- Job: drive a treadmill's front roller from a motor, and carry that end of the roller on its bearing.
- Datum: end face of the roller's steel tube, bore 60 mm.
- Bearing 20 × 42 × 12, outer face 5 mm outside the datum, on a fixed 20 mm axle. A 26 mm spacer on the axle runs outward from its inner ring.
- Axle block: starts 38 mm outside the datum.
- Frame rail, under the axle block: its inner side is 30 mm outside the datum, its top 27 mm below the axle's middle.
- Drive: poly-V belt, profile PJ, 8 ribs, its middle 14 mm outside the datum. The motor's pulley is 28 mm, stands 191 mm away between centres, and turns at 974 rpm when the roller must turn at 242.
- Peak torque 28 N m; each belt strand is tensioned to 320 N.
- 60 a year, indoors.

Speed sets the diameter. The belt's cord runs 1.2 mm outside each rim, so the rim is 30.4 × 974 / 242 − 2.4 = 120 mm. At 28 N m the belt then pulls 28 / 0.0612 = 458 N, less than the 640 N that two strands at 320 N can give before one goes slack. A belt slips before that, so its grip counts too: the strands carry 549 and 91 N, a ratio of 6, which over the 152° of wrap on the motor's pulley takes a friction of 0.23 in the 40° grooves. Rubber on dry metal gives 0.3 or more, so it holds.

Pulley and bearing carrier are one piece, turned from 6061, so the grooves run true to the bearing and no key is needed. A 59.8 mm spigot, 25 mm long, is bonded into the tube. Peak torque loads that joint to only 0.2 MPa.

The rim is 26 mm wide, which holds eight grooves at 2.34 mm pitch with plain edges and leaves 12 mm to the axle block. Lower down the rim dips beside the frame rail, where only 4 mm is left, so it can't be made much wider. The 41.98 mm bore runs 33 mm in from the outer face, so the bearing sits deep, partly inside the tube. The belt's pull overhangs it by only 15 mm. The same bore clears the 26 mm spacer. A 36 mm bore behind leaves the bearing's shoulder.

The model, in FreeCAD:

```python
"""Roller pulley."""

import math
import FreeCAD as App
import Part
from FreeCAD import Vector

LEAD_IN = 0.5
BEARING_SEAT = 41.98  # 42 N7, for a 6004
ROLLER_D = 70
ROLLER_WALL = 5
CAP_FLANGE = 5
DRIVE_FLANGE = 26
DRIVE_PULLEY_D = 120
RIBS, RIB_PITCH, RIB_DEPTH, RIB_ROOT, RIB_ANGLE, RIB_INSET = 8, 2.34, 2.1, 0.5, 40, 12  # poly-V profile PJ, ISO 9982


def turn(*profile):
    """Revolves corners (radius, z) about Z."""
    points = [Vector(r, 0, z) for r, z in profile]
    face = Part.Face(Part.makePolygon(points + points[:1]))
    return face.revolve(Vector(0, 0, 0), Vector(0, 0, 1), 360)


def seat(d, depth, top):
    """A bore with a lead-in."""
    return turn((0, top - depth), (d / 2, top - depth), (d / 2, top - LEAD_IN), (d / 2 + LEAD_IN, top), (0, top))


def rib_places(middle):
    return [middle + (k - (RIBS - 1) / 2) * RIB_PITCH for k in range(RIBS)]


def rib_grooves(d, middle):
    root, mouth = RIB_ROOT / 2, RIB_ROOT / 2 + RIB_DEPTH * math.tan(math.radians(RIB_ANGLE / 2))
    return [
        turn((d / 2 - RIB_DEPTH, z - root), (d / 2, z - mouth), (d / 2, z + mouth), (d / 2 - RIB_DEPTH, z + root))
        for z in rib_places(middle)
    ]


def roller_cap(d, flange):
    r = ROLLER_D / 2 - ROLLER_WALL - 0.1
    cap = turn((18, -25), (r - 1, -25), (r, -24), (r, 0), (d / 2, 0), (d / 2, flange - LEAD_IN), (d / 2 - LEAD_IN, flange), (18, flange))
    return cap.cut(seat(BEARING_SEAT, flange - CAP_FLANGE + 12, flange))


pulley = roller_cap(DRIVE_PULLEY_D, DRIVE_FLANGE)
pulley = pulley.cut(rib_grooves(DRIVE_PULLEY_D, DRIVE_FLANGE - RIB_INSET))

result = pulley
Part.show(result)
```
